A camera looks out through a glowing window, and this part frames its glass and keeps the lamps' light off the lens. Measure inward from the window's outer face. The window is 2 mm thick with a Ø24 hole. The glass is a Ø19.9 disc, 2 mm thick, flush with that face. Behind it the Ø18 lens stands on the same axis. A lamp board lies 9 mm in, with a Ø20.2 hole and its lamps on a 16.5 mm radius, facing the window. No screws can show. The unit may be set down on its face. 400 are needed a year.

Light must not pass sideways from lamps to lens, so the frame becomes a tube that reaches back almost to the lamp board. It ends 8.5 mm in, leaving 0.5 mm so that it never presses on the board.

I turn it from 6061 bar: opaque at any wall, and no tool to pay for. Outside it is Ø23.9, which leaves a glue line in the window's hole. The bore is Ø20, so the glass glues straight in and the lens has 1 mm all round.

The front edge stands 0.3 mm proud of the glass and touches a table first. Both front edges are chamfered.

The model, in CadQuery:

```python
"""Lens bezel."""

import cadquery as cq

BOND = 0.05
POD_FACE = (-50, 75, 28, 35, 3)
LENS_D = 20
BEZEL = (24, 0.3)
LAMP_BOARD_AT = -41
CHAMFER = 0.3


def bezel_outline():
    """It frames the lens glass, and reaches back to the lamp board to keep the lamps' light off the lens."""
    r, back = BEZEL[0] / 2 - BOND, LAMP_BOARD_AT - POD_FACE[0] - 0.5
    return (
        cq.Workplane("XZ")
        .moveTo(LENS_D / 2 + CHAMFER, -BEZEL[1])
        .lineTo(r - CHAMFER, -BEZEL[1])
        .lineTo(r, -BEZEL[1] + CHAMFER)
        .lineTo(r, back)
        .lineTo(LENS_D / 2, back)
        .lineTo(LENS_D / 2, -BEZEL[1] + CHAMFER)
        .close()
    )


outline = bezel_outline()

result = outline.revolve(360, (0, 0, 0), (0, 1, 0))
```
